A small conveyor motor is cooled by air drawn in through a grille at its rear and blown forward along its outside. Design the fan. It turns with the motor at up to 1500 rpm and must cool equally well in both directions. The air is up to 40 °C and dusty, and the shaft gets hot.

From the shaft's 14 mm shoulder, rearward:

- Shaft: 12 mm; key 4 x 4 x 10, from 2 to 12 mm, 1.5 mm proud. A circlip sits at 14 mm.
- Cowl: 118 mm across its flats inside at the shoulder, narrowing to 88 mm at the grille, 23 mm behind it. The grille's holes lie within 86 mm.
- In front, a fixed 34 mm hub ends 3 mm short of the shoulder.

Air must be able to pass between the fan's rim and the cowl. One per motor, 20,000 a year.

Because the motor reverses, the nine blades are straight and radial; curved ones would favour one direction. They draw air from the grille and throw it outward. A 104 mm disc in front of them stops the air from short-cutting to the middle, so it leaves at the rim, where more than 6 mm is left to the cowl's flats.

The blades reach 18 mm behind the shoulder, which keeps them 5 mm from the grille, and their outer corners are cut back to follow the cowl.

It is injection moulded in PA6-GF30: light, stiff when warm, and finished in one shot. The disc is 2.2 mm thick and the blades taper from 1.8 to 1.2 mm, so they cool evenly and release from the mould. The hub's wall is up to 3.5 mm thick, to make room for the key slot, and cools last.

The bore is 0.08 mm tight on the shaft, which takes up the play. Warm plastic relaxes in time, so the key carries the torque. The 13.9 mm hub fits between shoulder and circlip with 0.1 mm to spare.

CAD program (FreeCAD, mm):

```python
"""Fan. The shaft's shoulder is at z = 0; rearward is down, toward -z."""

import math
import FreeCAD as App
import Part
from FreeCAD import Vector

LEAD = 0.4  # 30 degree lead-in at the bore's mouth
FAN_HUB = 14
ORIGIN = Vector(0, 0, 0)
Z_AXIS = Vector(0, 0, 1)


def mirrored(half):
    return [*half, *[(-u, v) for u, v in half[::-1] if u]]


def polygon(points):
    return Part.makePolygon([*points, points[0]])


def turned(points):
    """A section of (radius, z) points, revolved about z."""
    section = Part.Face(polygon([Vector(r, 0, z) for r, z in points]))
    return section.revolve(ORIGIN, Z_AXIS, 360)


def lead_in(radius, z, way):
    """The two points of a bore's mouth at z; the bore runs up (1) or down (-1)."""
    return [(radius + LEAD, z), (radius, z + way * LEAD / math.tan(math.radians(30)))]


def drafted(size, height, draft):
    """A slot from the axis along x, extruded down from z = 0 with draft."""
    length, width = size
    wires = []
    for depth in (0, height):
        grow = -depth * math.tan(math.radians(draft))
        x0, x1, y = -grow, length + grow, width / 2 + grow
        wires.append(polygon([
            Vector(x0, -y, -depth),
            Vector(x1, -y, -depth),
            Vector(x1, y, -depth),
            Vector(x0, y, -depth),
        ]))
    return Part.makeLoft(wires, True, True)


SMALL_SLOT = (7.8, 4)


def shaft(outline):
    return turned([(0, outline[0][1]), *outline, (0, outline[-1][1])])


profile = [Vector(0, y, z) for y, z in mirrored([(0.6, -19), (0.9, -1)])]
blade = Part.Face(polygon(profile)).extrude(Vector(55, 0, 0))

envelope = turned([(8, -1), (8, -11), (20, -18), (43, -18), (51, -9), (51.5, -1)])
blades = [blade.rotated(ORIGIN, Z_AXIS, 20 + 40 * i).common(envelope) for i in range(9)]

fan = shaft([(9.3, 0.1 - FAN_HUB), (9.5, -2.2), (52, -2.2), (52.1, 0)])
fan = fan.multiFuse(blades).removeSplitter()
fan = fan.cut(shaft([*lead_in(5.96, 0, -1), (5.96, -FAN_HUB)]))  # 0.08 tight on the shaft
fan = fan.cut(drafted(SMALL_SLOT, FAN_HUB, -0.55))

result = fan.removeSplitter()
Part.show(result)
```
